- Decorative bright line along the foot of a car's right front door; it carries no load.
- Need: 500 a year.
- Datum: front axle (x), road (z), car's centre (y).
- It lies on a black ASA guard whose outer face stands at about y = 898 at z = 343 and y = 903 at z = 400.
- The door's shut lines stand at x = 555 in front (at z = 350) and x = 1,627 behind (at z = 380); the guard's ends lie 4 mm inside them.
- Styling: about 20 mm high in front, z = 343 to 363, growing to about 39 mm at the rear, z = 362 to 401. It continues on the rear door.
- The strip must never overhang the guard, which shrinks more in frost: fitted at 20 °C, used to -20 °C.
- Stones, salt and washing brushes.

The ends are set by frost. The guard shrinks 1,058 × 78e-6 × 40 = 3.3 mm more than steel, about 1.7 mm at each end. I stop the strip 7 mm inside the shut lines, so 3 mm of guard shows beyond it when warm and some always remains.

Stainless steel 304, polished, stays bright in salt with no coating to peel. As it carries nothing, 0.6 mm is enough, and such a thin edge gives a brush little to catch.

The guard's face is gently curved in height, and the strip must lie on it without springing off its bond. A press tool therefore shapes it from a laser-cut blank. It widens steadily from front to rear as the styling asks, with square ends that follow the door's shut lines. Left sharp in 0.6 mm steel, the four corners of these ends could cut a hand that wipes the door, or snag a brush. I therefore round them to 2 mm in the blank, and its edges are deburred before it is pressed.

The part in CadQuery (millimetres):

```python
"""Right front bright strip."""

import math
import cadquery as cq

TRIM = 3
GAP = 4
ARCH = (-15, 350, 410)  # centre x, centre z, radius of the opening


def curve(*rows):
    """A fair line through rows of (place, value): a natural cubic spline that runs on straight at its ends."""
    xs, ys = zip(*rows)
    n, h = len(xs), [b - a for a, b in zip(xs, xs[1:])]
    bend, lean = [0.0] * n, [0.0] * n
    for i in range(1, n - 1):
        pivot = 2 * (h[i - 1] + h[i]) - h[i - 1] * lean[i - 1]
        lean[i] = h[i] / pivot
        bend[i] = (6 * ((ys[i + 1] - ys[i]) / h[i] - (ys[i] - ys[i - 1]) / h[i - 1]) - h[i - 1] * bend[i - 1]) / pivot
    for i in range(n - 2, 0, -1):
        bend[i] -= lean[i] * bend[i + 1]
    slope = [(ys[i + 1] - ys[i]) / h[i] - h[i] * (2 * bend[i] + bend[i + 1]) / 6 for i in range(n - 1)]
    last = slope[-1] + h[-1] * bend[-2] / 2

    def value(x):
        i = sum(place <= x for place in xs) - 1
        if i < 0:
            return ys[0] + slope[0] * (x - xs[0])
        t = x - xs[i]
        if i == n - 1:
            return ys[i] + last * t
        return ys[i] + t * (slope[i] + t * (bend[i] / 2 + t * (bend[i + 1] - bend[i]) / (6 * h[i])))

    return value


def ease(v, start, end):
    """0 at start, 1 at end, and an S between."""
    t = min(max((v - start) / (end - start), 0), 1)
    return t * t * t * (10 + t * (6 * t - 15))


FLANK = curve((100, 850), (250, 884), (400, 900), (600, 910), (800, 917), (900, 914), (980, 896), (1060, 862), (1140, 826), (1300, 752), (1500, 640), (1700, 505))  # z, half width
WAIST = curve((-900, 40), (-400, 14), (200, 2), (1400, 0), (2500, 2), (3000, 8), (3600, 55))  # x, how far the flank draws in
SCALLOP = curve((500, 800), (650, 690), (850, 545), (1200, 520), (1700, 560), (2200, 690), (2400, 760))  # x, z of the light catcher in the doors


def flank(x, z):
    """Half the width, low on the front door."""
    cx, cz, r = ARCH
    y = FLANK(z) - WAIST(x)
    y += 19 * ease(math.hypot(x - cx, max(z - cz, 0)), r + 190, r + 10)  # flare
    return y - 20 * ease(x, 520, 900) * ease(z - SCALLOP(x), -70, 15)


def meet(x, t):
    """Where a ray of the fan, t of the way from level to upright, runs into the flank."""
    u, v, angle = 300 + 130 * t, 170 + 730 * t, math.radians(90 * t)
    z = v
    for _ in range(40):
        y = flank(x, z)
        z = v + (y - u) * math.tan(angle)
    return cq.Vector(x, flank(x, z), z)


def facing(at):
    """The outward normal of the flank."""
    x, y, z = at.toTuple()
    return cq.Vector(flank(x - 1, z) - flank(x + 1, z), 2, flank(x, z - 1) - flank(x, z + 1)).normalized()


def surface(sections, height):
    """The fair face through the sections, at a height over them."""
    points = [[at + out * height for at, out in section] for section in sections]
    return cq.Face.makeSplineApprox(points, tol=-1, minDeg=3, maxDeg=3)


def skin(sections, top, bottom):
    """What lies between two heights over the sections."""
    outer, inner = surface(sections, top), surface(sections, bottom)
    sides = [cq.Face.makeRuledSurface(a, b) for a, b in zip(outer.Edges(), inner.Edges())]
    return cq.Solid.makeSolid(cq.Shell.makeShell([outer, inner, *sides]))


FAIR = 9999  # a corner that is rounded as far as its sides allow


def fair(back, at, on):
    """The ends of the arc that rounds a corner."""
    at = cq.Vector(*at)
    back, on = cq.Vector(*back) - at, cq.Vector(*on) - at
    half = back.getAngle(on) / 2
    reach = min(FAIR / math.tan(half), 0.48 * min(back.Length, on.Length))
    return [(at + way.normalized() * reach).toTuple()[:2] for way in (back, on)]


def inset(corners, by):
    """A clockwise outline drawn in by so much."""
    out = []
    for k, corner in enumerate(corners):
        at = cq.Vector(*corner)
        a = (at - cq.Vector(*corners[k - 1])).normalized()
        b = (cq.Vector(*corners[(k + 1) % len(corners)]) - at).normalized()
        move = cq.Vector(a.y + b.y, -a.x - b.x) * (by / (1 + a.dot(b)))
        out.append((at + move).toTuple()[:2])
    return out


BOND = 0.08  # between faces that are bonded or lap-welded
DOOR_FOOT = 255
FRONT_SKIN = [(558, DOOR_FOOT), (545, 700), (1690, 760), (1642, 450), (1600, DOOR_FOOT)]  # the lower part of the door
BRIGHT_STRIP = [(540, 342), (540, 362), (1000, 380), (1900, 410), (2270, 351), (1640, 365)]

# The door's outline, drawn in
door = inset(FRONT_SKIN, GAP / 2 + 5)
split_start, split_end = fair(*door[2:5])
room = (
    cq.Workplane("XY")
    .polyline([*door[:3], split_start])
    .tangentArcPoint(split_end, relative=False)
    .lineTo(*door[4])
    .close()
)

# The strip's outline
top_start, top_end = fair(*BRIGHT_STRIP[1:4])
foot_start, foot_end = fair(BRIGHT_STRIP[4], BRIGHT_STRIP[5], BRIGHT_STRIP[0])
band = (
    cq.Workplane("XY")
    .polyline([*BRIGHT_STRIP[:2], top_start])
    .tangentArcPoint(top_end, relative=False)
    .lineTo(*BRIGHT_STRIP[3])
    .lineTo(*BRIGHT_STRIP[4])
    .lineTo(*foot_start)
    .tangentArcPoint(foot_end, relative=False)
    .close()
)

# Its sharp corners are rounded to 2 mm, for hands and brushes
profile = (
    cq.Sketch()
    .face(room.val())
    .face(band.val(), mode="i")
    .vertices()
    .filter(lambda v: v.Center().x < 570 or v.Center().x > 1610)
    .fillet(2)
    .reset()
)
strip = cq.Workplane("XZ", origin=(0, 1000, 0)).placeSketch(profile).extrude(700)

# Sections of the flank, square to x; each point comes with its outward normal
sections = []
for i in range(4, 40):
    points = [meet(330 + 3120 * i / 89, k / 68) for k in range(4, 13)]
    sections.append([(at, facing(at)) for at in points])

result = strip.intersect(cq.Workplane(obj=skin(sections, TRIM + 0.6 + 2 * BOND, TRIM + 2 * BOND)))
```
